- Holds an electric brake actuator and its master cylinder, in line, above a 2 mm steel tray in a vehicle. 100 a year.
- Datum: the cylinder's axis, which is horizontal and 89 mm above the tray.
- The actuator's 76 mm round flange and the cylinder's flange face each other with the bracket between them. Two M8 screws, 29 mm each side of the axis on a horizontal line, pull them together.
- The cylinder's 30 mm spigot, 9 mm long, must reach through into the actuator's bore.
- The 2.6 kN thrust passes from flange to flange through these screws.
- The assembly weighs about 4 kg, with its centre some 75 mm to the actuator's side. Allow for 5 g shocks.
- The cylinder's first outlet points down, and its boss begins 57 mm from the flange.
- The tray is stiffened by a tube directly below the axis.

The thrust closes through the two screws, so the bracket carries only weight and shock: 4 kg × 5 g × 75 mm is about 15 N m. A 4 mm plate 84 mm wide has a section modulus of 224 mm³, which gives 66 MPa in S235.

One bend makes both the upright face and the foot, from a single laser-cut blank, and the steel can be welded to the tray. The inside radius is 4 mm, equal to the thickness.

The 31 mm hole clears the spigot by 0.5 mm all round, so the actuator's bore does the centring. The two 9 mm screw holes keep 8.5 mm of metal to the edges and 9 mm to the middle hole.

The foot runs under the cylinder and ends 51 mm from its flange, 6 mm before the outlet's boss. At 84 mm it spans the tube below the tray.

CAD program (build123d, mm):

```python
"""Brake bracket. An angle: the cylinder's axis is its z, and its foot stands on the tray at -y."""

from build123d import *

CLEAR = {3: 3.4, 4: 4.5, 5: 5.5, 6: 6.6, 8: 9, 12: 12.3}
LOW_TUBE, BAY_UNDER = 25, 302
BAY_FLOOR = BAY_UNDER + LOW_TUBE
SHEET = 2
FLOOR_Z = BAY_FLOOR + SHEET
BRAKE_AT = (555, -15, 418)
BALL_NUT_D = 30
CYLINDER_BOLTS = 29
BRAKE_BRACKET, BRACKET_BEND, BRACKET_HALF, BRACKET_FOOT = 4, 4, 42, 55
UP = (Align.CENTER, Align.CENTER, Align.MIN)
CUT = Mode.SUBTRACT


def rod(d, z0, z1, places=((0, 0),), plane=Plane.XY, mode=Mode.ADD):
    """Cylinders from z0 to z1 on a plane."""
    with Locations(*[plane.location * Pos(x, y, min(z0, z1)) for x, y in places]):
        Cylinder(d / 2, abs(z1 - z0), align=UP, mode=mode)


def bore(d, z0, z1, places=((0, 0),), plane=Plane.XY):
    rod(d, z0, z1, places, plane, CUT)


CYLINDER_HOLES = [(0, way * CYLINDER_BOLTS) for way in (1, -1)]
BRACKET_HEIGHT = BRAKE_AT[2] - FLOOR_Z
BRACKET_TOP, BRACKET_HOLE = 26, BALL_NUT_D + 1

with BuildPart() as part:
    with BuildSketch(Plane.YZ) as sketch:
        Polygon((BRACKET_TOP, 0), (BRACKET_TOP, BRAKE_BRACKET), (BRAKE_BRACKET - BRACKET_HEIGHT, BRAKE_BRACKET), (BRAKE_BRACKET - BRACKET_HEIGHT, BRACKET_FOOT),
                (-BRACKET_HEIGHT, BRACKET_FOOT), (-BRACKET_HEIGHT, 0), align=None)
        fillet(sketch.vertices().sort_by_distance((BRAKE_BRACKET - BRACKET_HEIGHT, BRAKE_BRACKET, 0))[0], BRACKET_BEND)
        fillet(sketch.vertices().sort_by_distance((-BRACKET_HEIGHT, 0, 0))[0], BRACKET_BEND + BRAKE_BRACKET)
    extrude(amount=BRACKET_HALF, both=True)
    bore(BRACKET_HOLE, 0, BRAKE_BRACKET)
    bore(CLEAR[8], 0, BRAKE_BRACKET, [(y, x) for x, y in CYLINDER_HOLES])

result = part.part
```
